At the back of a toy buggy's roll cage, one part must tie the two cage sides together and support the end of the spare wheel's carrier.

Take the floor midway between the axles as datum, with x rearward, y across and z up. The cage sides offer flat ends at y = ±20.6, all at x = 76, at heights z = 96.5 and z = 85. Each has a hole 1.55 mm across and 2.5 mm deep along y; the joints are glued. The spare's carrier ends in a flat tongue 9 mm wide, centred on y = 0. It comes down between the two heights and rests at x = 76, z = 86.6.

If the car lands on its tail, its whole 7 N can bear on the lower level. The part is in plain view. Make 100,000 a year.

Four sockets in one plane suggest a flat frame. I put every bar's axis at x = 76, so the mould parts through the bars and needs no slides. The material is ABS.

Two 3.2 mm cross bars butt on the cage sides. Each ends in 1.5 mm pegs 2.2 mm long, which leaves 0.3 mm for glue at the bottom of the holes. The lower bar's top is at z = 85 + 1.6 = 86.6, where the tongue rests.

With 7 N at the middle of its 41 mm span, the lower bar sees 7 x 41 / 4 = 72 N mm, or 22 MPa even without help. Two 2.8 mm diagonals tie it to the upper bar. They run from y = ±16 at the top to y = ±8 at the bottom, so the 9 mm tongue passes between them.

CAD program (CadQuery, mm):

```python
"""Tail frame."""

import cadquery as cq

SIDES = (-1, 1)
BAR_D, BRACE_D, PEG_D, PEG_L = 3.4, 3, 1.5, 2.2
NODE = {"tail belt": (76, 23.5, 96.5), "tail foot": (76, 23.5, 85)}


def rod(start, end, d):
    """A round bar."""
    run = cq.Vector(*end) - cq.Vector(*start)
    return cq.Workplane(cq.Plane(origin=start, normal=run)).circle(d / 2).extrude(run.Length)


PEG_FACE = 2.9  # from a rail's middle to the face that a cross member butts on


def cross_bar(node, d):
    x, y, z = node
    bar = rod((x, PEG_FACE - y, z), (x, y - PEG_FACE, z), d)
    peg = rod((x, PEG_FACE - PEG_L - y, z), (x, y - PEG_FACE + PEG_L, z), PEG_D)
    return bar.union(peg)


def make_tail_frame():
    (x, y, top), low = NODE["tail belt"], NODE["tail foot"][2]
    frame = cross_bar(NODE["tail belt"], BAR_D - 0.2)
    foot = cross_bar(NODE["tail foot"], BAR_D - 0.2)
    for side in SIDES:
        frame = frame.union(rod((x, side * 16, top), (x, side * 8, low), BRACE_D - 0.2))
    return frame.union(foot)


result = make_tail_frame()
```
